Design the upright blade that links a model boat's tiller, hinge and kick-up fin. Datum: hinge axis at the hinge's mid-height, x aft, z up.

- Hinge block: flat cheek on the starboard side, 2 mm off the centre plane, with M2 bolts at x 10.5, z ±6. The hinge's ears end in a 4 mm radius about the axis, up to z ±12.5.
- Fin: lapped on the starboard face, on an M3 bolt at x 16, z −22. It must turn there under friction.
- Tiller: 8 mm round wood. Its centreline is at z 59.5 over the axis, rises 2.5° aft and ends at x 33. It is to be glued on from above.

The blade turns 28° each way. It takes 110 N from ahead at z −22, and 20 N sideways through the fin at z −45. About a third of its height is under water. One a year.

Everything meets this part in one plane, so it is a flat piece: marine plywood, 4 mm thick and centred on the hinge, laser-cut, drilled and varnished.

The side load bends it most at the hinge block's lower end: 20 N × 34 mm = 680 N·mm over a section about 42 mm wide gives 6 MPa. The bolts are harder on the wood. In a knock the lower one carries 110 × 22 / 12 + 55 = 257 N, or 32 MPa under a 2 mm bolt, with 3.9 mm of wood ahead of its hole. That needs a test.

The front edge stands at x 5.5 and clears the ears by 1.5 mm. The foot is rounded at 10.5 mm about the fin's bolt, which gives the fin a broad face to rub on.

The head is stepped. Its front 10 mm stops at the tiller's centreline as a shoulder to sit on, and the rest rises to the tiller's top for more glue area. The curved trailing edge is free styling.

CAD program (CadQuery, mm):

```python
"""Rudder blade, drawn flat: x aft from the hinge axis, y up with the hinge's mid-height at y 68, z to port from the starboard face."""

import math
import cadquery as cq

HINGE_Z = 68
BRACKET_T = 1.21
BLOCK_H = 22
BLOCK_PLAY = 0.3
BRACKET_GAP = BLOCK_H + 2 * BLOCK_PLAY
BRACKET_H = BRACKET_GAP + 2 * BRACKET_T
BOLT_X, BOLT_ZS, BOLT_HOLE = 10.5, (-6, 6), 2.2
BLADE_T = 4
LEADING_X, NECK, HEAD_X = 5.5, (8, 84), (3.5, 31)  # the leading edge at the hinge and above it, and the head's two edges
KICK_R = 10.5
KICK_Z = 46
KICK_X = LEADING_X + KICK_R
KICK_HOLE = 3.2
TILLER_D = 8
TILLER_Z, TILLER_RISE = 127.5, 2.5  # height of its centreline at the hinge axis, from y 0, and the angle at which it rises aft
FORK_X = 12
SHOULDER_X = FORK_X + 1.5
BLADE_TOP = [(x, TILLER_Z + up + x * math.tan(math.radians(TILLER_RISE))) for x, up in ((HEAD_X[0], 0), (SHOULDER_X, 0), (SHOULDER_X, TILLER_D / 2), (HEAD_X[1], TILLER_D / 2))]
BLADE_EDGE = [((30.8, 112), (34, 88)), ((39.5, 72), (47, 62)), ((48, 57), (47, 52)), ((34, 40), (KICK_X, KICK_Z - KICK_R))]  # trailing edge as arcs


def blade_outline():
    outline = cq.Workplane("XY").moveTo(*BLADE_TOP[-1])
    for middle, end in BLADE_EDGE:
        outline = outline.threePointArc(middle, end)

    kick_middle = (KICK_X - KICK_R * math.sqrt(0.5), KICK_Z - KICK_R * math.sqrt(0.5))

    # the neck's arc leaves NECK straight up
    rise = BLADE_TOP[0][1] - NECK[1]
    half_angle = math.atan2(NECK[0] - BLADE_TOP[0][0], rise)
    neck_r = rise / math.sin(2 * half_angle)
    neck_middle = (NECK[0] - neck_r * (1 - math.cos(half_angle)), NECK[1] + neck_r * math.sin(half_angle))

    return (
        outline.threePointArc(kick_middle, (LEADING_X, KICK_Z))
        .lineTo(LEADING_X, HINGE_Z + BRACKET_H / 2)
        .lineTo(*NECK)
        .threePointArc(neck_middle, BLADE_TOP[0])
        .lineTo(*BLADE_TOP[1])
        .lineTo(*BLADE_TOP[2])
        .close()
    )


blade = (
    blade_outline()
    .pushPoints([(BOLT_X, HINGE_Z + z) for z in BOLT_ZS])
    .circle(BOLT_HOLE / 2)
    .pushPoints([(KICK_X, KICK_Z)])
    .circle(KICK_HOLE / 2)
    .extrude(BLADE_T)
)

result = blade
```
